This is the base of a robot arm, between a steel column and the first joint. Yearly need is 200.

Datum is the column plate's top, 250 mm square. It has six M10 threads on a 216 circle, at 30° and every 60° on. Two 8 mm dowels on the same circle, at 60 and 240°, stand 10 out.

The joint's flange, 188 across, must seat 67 above. It has a 139.88 spigot, 4 high, and hangs on twelve M6 bolts on a 158 circle, at 15° and every 30° on, which enter 11.4 mm. Its 8 mm pin stands 7 out and swings on that circle from 146 to 156°, where it must be locked.

The arm's cable socket has an M20 x 1.5 stem, 12 long, and enters from the side at 0°, 14 up. Inside, the loom needs a free loop at least 110 across. The arm's drive tilts the base with up to 841 N m, and its brake, if it shuts on a moving arm, with up to 1440 N m. A fitter must reach every M10 screw from above.

Two round faces that must be parallel and concentric make this a lathe job. It is turned from thick 6061-T6 tube, with pockets milled afterwards, and then painted.

The base is 246 across, which fits the plate, and 28 thick. From there the body curves in to the joint's 188. Six pockets cut into that curve give the M10 heads a flat seat and let a key in from above. At 1440 N m the most loaded screw sees about 2 x 1440 / (6 x 0.108) = 4.4 kN.

The pockets leave a 7 mm wall round the 176 mm bore. Even if that ring alone carried the load, its stress would be under 9 MPa. The wide bore gives the loom's loop its room.

At the top the bore narrows to 140 over 17 mm, which centres the joint's spigot and gives depth for the twelve M6 threads. A groove takes the pin, and an M5 cross thread a locking screw. The socket's thread lies wholly within the thick base.

The model, in build123d:

```python
"""Foot."""

import math
from functools import cache
from types import SimpleNamespace as Sizes
from build123d import *

SHOULDER_HEIGHT = 196.5
METRIC = {m: Sizes(pitch=p, core=c, free=f, head=h, key=k) for m, p, c, f, h, k in (
    (3, 0.5, 2.5, 3.4, 5.5, 2.5), (4, 0.7, 3.3, 4.5, 7, 3), (5, 0.8, 4.2, 5.5, 8.5, 4), (6, 1, 5, 6.6, 10, 5),
    (8, 1.25, 6.8, 9, 13, 6), (10, 1.5, 8.5, 11, 16, 8), (12, 1.75, 10.2, 13.5, 18, 10), (20, 2.5, 17.5, 22, 30, 17))}
HEXAGON = {m: Sizes(across=a, high=h, washer=w, washer_t=t) for m, a, h, w, t in ((4, 7, 2.8, 9, 0.8), (5, 8, 3.5, 10, 1), (6, 10, 4, 12, 1.6))}  # DIN 6900 bolts with a captive washer
EDGE = 0.5
BOARD = 1.6
COLLAR = 2
END_PLAY = 2
BEARING_WIDTH = 7
ENCODER_RING = 3
AIR_GAP = 0.5
GROOVE_PLAY = 0.2  # of a lock pin in its groove


def joint_size(**given):
    """One size of joint. z runs from the output flange's outer face to the cap, x toward the side port."""
    s = Sizes(**given)
    s.r, s.top = s.d / 2, s.front + s.rear
    s.seam = s.top - s.cap
    s.output = s.ring + s.hub  # the gear's output face
    s.gear_seat = s.output + s.gear_rise
    s.seat = s.gear_seat + s.carrier_flange  # the housing's mounting ring
    s.ring_end = s.seat + s.ring_t
    s.gear_end = s.gear_seat + s.gear_depth
    s.input = s.gear_end + s.input_out
    s.rotor = s.input + COLLAR
    s.stack = s.rotor + 2
    s.hub_end = s.rotor + s.stack_l + 4
    s.end_wall = s.hub_end + s.winding + 1
    s.carrier_end = s.end_wall + s.end_t
    s.bearing = s.carrier_end - END_PLAY - BEARING_WIDTH
    s.flats_start = s.carrier_end + s.brake_h / 2 + 1
    s.reader = s.carrier_end + s.ear + s.pillar
    s.shaft_end = s.reader - AIR_GAP
    s.motor_ring = s.shaft_end - ENCODER_RING
    s.steady_seat = s.shaft_end - s.steady_w  # the cable tube's bearing, in the end of the motor shaft
    s.output_ring = s.reader + BOARD + AIR_GAP
    s.output_ring_bore = s.steady_d - 0.5
    s.tube_end = s.output_ring + ENCODER_RING
    s.sink = s.reader + 6
    s.bolts = [(k + 0.5) * 360 / s.n for k in range(s.n)]
    s.lock_at = s.bolts[s.lock_bolt] + 0.7 * 360 / s.n  # the lock pin, between a keyhole and the next bolt
    s.lock_out = s.lock_long - s.ring
    s.groove = s.lock_out + 0.5
    s.key_depth = s.key_screw - s.ring - HEXAGON[s.m].washer_t
    return s


ARM_WIRES = Sizes(cores=4, power=2.9, signal=2.8, r=3.1)
LARGE = joint_size(  # J1 and J2
    name="Large", d=188, front=129.5, rear=126, port=104, wall=5, ring=9, band=15, gap=8.5, blend=12, port_t=17, pilot=140,
    n=12, m=6, pcd=158, key_screw=22, twist=10, lock=8, lock_long=16, lock_bolt=4, lock_m=5, lock_screw=20,
    cap=22, slant=4, cap_edge=8, cap_rim=17, cap_pcd=172, cap_m=4, cap_pocket=8, boss=7, boss_deep=16,
    gear=40, ratio=160, rated=586, peak=841, gear_od=170, gear_flange=14, gear_body=140, gear_rise=30, gear_depth=40, gear_bore=46, gear_screw=35,
    out_d=118, out_pcd=100, out_m=8, out_screw=30, out_pilot=60, hub=7, v_ring=("V-120L", 6, 6.5), input_d=72, input_out=8, input_pcd=62, input_m=5, input_screw=65,
    carrier_flange=8, carrier_d=146, ring_t=16, motor_d=138, end_t=12, lead_r=56, lead_d=9.5, core=4.3, loop=43, loop_depth=17,
    stator_d=130, stack_l=50, winding=6.5, air_d=98, rotor_bore=72, slots=24, motor="6.5 N m, 13 N m peak, 3200 rpm, 1500 W", amps=(28, 40),
    bearing_d=50, bearing_od=65, shaft_bore=42, flats=47, ring_bore=46, tube_d=34, tube_bore=22, tube_seat=33, steady_d=30, steady_w=7,
    brake=9, brake_d=88, brake_h=27, ear=3, pillar_m=4, pillar_pcd=98, pillar=30, post_d=20, post_pcd=118, posts=(135, 225), encoder_d=64, wires=ARM_WIRES, port_wires=ARM_WIRES,
    grams=Sizes(case=5200, output=1540, input=660, stator=1900, rotor=1350, brake=620, disc=90, bearing=26, steady=13, reader=25, ring=40))
FOOT = Sizes(d=246, flange=28, high=SHOULDER_HEIGHT - LARGE.front, room=176, pcd=216, m=10, screw=45, bolts=[30 + 60 * k for k in range(6)],
             pocket_r=115, pocket_w=40, pocket_arc=11, dowel=8, dowels=(60, 240), socket_z=14, socket_stem=12, loop=50)
UP = (Align.CENTER, Align.CENTER, Align.MIN)
DOWN = (Align.CENTER, Align.CENTER, Align.MAX)


def polar(r, angle, z=0):
    return (r * math.cos(math.radians(angle)), r * math.sin(math.radians(angle)), z)


def around(pcd, angles, z=0):
    return [polar(pcd / 2, a, z) for a in angles]


def outline(rows):
    """The corners of a turned section. A row is (r, z), (r, z, chamfer), or (r, z, "arc") for a point on an arc between its neighbours."""
    points = []
    for before, row, after in zip([rows[-1], *rows], rows, [*rows[1:], rows[0]]):
        if len(row) == 3 and row[2] != "arc":
            for other in (before, after):
                share = row[2] / math.dist(row[:2], other[:2])
                points.append((row[0] + (other[0] - row[0]) * share, row[1] + (other[1] - row[1]) * share))
        elif not points or row != points[-1]:
            points.append(row)
    return points


def section(rows):
    """A turned section as a face on the XZ plane."""
    points = outline(rows)
    spots, edges = [Vector(p[0], 0, p[1]) for p in points + points[:1]], []
    for k, p in enumerate(points):
        if len(p) == 3:
            edges[-1] = Edge.make_three_point_arc(*spots[k - 1:k + 2])
        else:
            edges.append(Edge.make_line(spots[k], spots[k + 1]))
    return Face(Wire(edges))


def thread_depth(m, engaged):
    """Full thread in a blind hole for a screw that enters this far."""
    return engaged + 1.5 * METRIC[m].pitch


def drill_depth(m, engaged):
    return engaged + 3 * METRIC[m].pitch + 0.2


@cache
def blind_thread(m, engaged):
    """The room of a blind tapped hole that goes down from z = 0: thread, tap drill and its point."""
    core, thread, deep = METRIC[m].core / 2, thread_depth(m, engaged), drill_depth(m, engaged)
    return Solid.revolve(section([(0, 0), (m / 2, 0), (m / 2, -thread), (core, -thread), (core, -deep), (0, -deep - 0.36 * core)]), 360, Axis.Z)


def radial(r, angle, z):
    """A place on a round wall, with z pointing out of it."""
    return Location(Plane(polar(r, angle, z), x_dir=(0, 0, 1), z_dir=polar(1, angle)))


def lock_groove(s):
    """Start, middle and end of the way that a lock pin goes in a port's face while the flange is turned home."""
    return [polar(s.pcd / 2, s.lock_at - share * s.twist) for share in (1, 0.5, 0)]


def lock_thread(s, r):
    """A place on the axis of the set screw that crosses the groove just behind the pin."""
    return radial(r, s.lock_at - math.degrees(math.asin((s.lock + s.lock_m + GROOVE_PLAY) / s.pcd)), -s.lock_out / 2 - 1)


def lock_wall(s):
    return s.r - s.pilot / 2 + 3


def lock_cuts(s):
    """The groove in a port's face and the thread through its wall"""
    with BuildPart() as cuts:
        with BuildSketch():
            SlotArc(Edge.make_three_point_arc(*lock_groove(s)), s.lock + GROOVE_PLAY)
        extrude(amount=s.groove, dir=(0, 0, -1))
        with Locations(lock_thread(s, s.r + 1)):
            Cylinder(s.lock_m / 2, lock_wall(s) + 2, align=DOWN)
    return cuts.part


def foot_rows():
    r, top = FOOT.d / 2, FOOT.high
    return [(FOOT.room / 2, 0, 1), (r, 0, 1), (r, FOOT.flange - 5), (r - 1.6, FOOT.flange - 0.6, "arc"), (r - 6, FOOT.flange + 3), (LARGE.r + 7, 46, "arc"), (LARGE.r, top - 3),
            (LARGE.r, top, EDGE), (LARGE.pilot / 2, top, EDGE), (LARGE.pilot / 2, top - LARGE.port_t), (FOOT.room / 2, top - LARGE.port_t - 6)]


with BuildPart() as foot:
    revolve(section(foot_rows()), Axis.Z)
    with BuildSketch(Plane.XY.offset(FOOT.flange)):
        for a in FOOT.bolts:
            SlotArc(Edge.make_three_point_arc(*(polar(FOOT.pocket_r, a + k * FOOT.pocket_arc) for k in (-1, 0, 1))), FOOT.pocket_w)
    extrude(amount=FOOT.high, mode=Mode.SUBTRACT)
    with Locations(*around(FOOT.pcd, FOOT.bolts)):
        Cylinder(METRIC[FOOT.m].free / 2, FOOT.flange, align=UP, mode=Mode.SUBTRACT)
    with Locations(*around(FOOT.pcd, FOOT.dowels)):
        Cylinder(FOOT.dowel / 2, 1.5 * FOOT.dowel, align=UP, mode=Mode.SUBTRACT)
    with Locations(*around(LARGE.pcd, LARGE.bolts, FOOT.high)):
        add(blind_thread(LARGE.m, LARGE.key_depth), mode=Mode.SUBTRACT)
    with Locations((0, 0, FOOT.high)):
        add(lock_cuts(LARGE), mode=Mode.SUBTRACT)
    with Locations(radial(FOOT.d / 2, 0, FOOT.socket_z)):  # M20 x 1.5 for the arm's socket
        Cylinder(10, (FOOT.d - FOOT.room) / 2 + 2, align=DOWN, mode=Mode.SUBTRACT)

result = foot.part
```
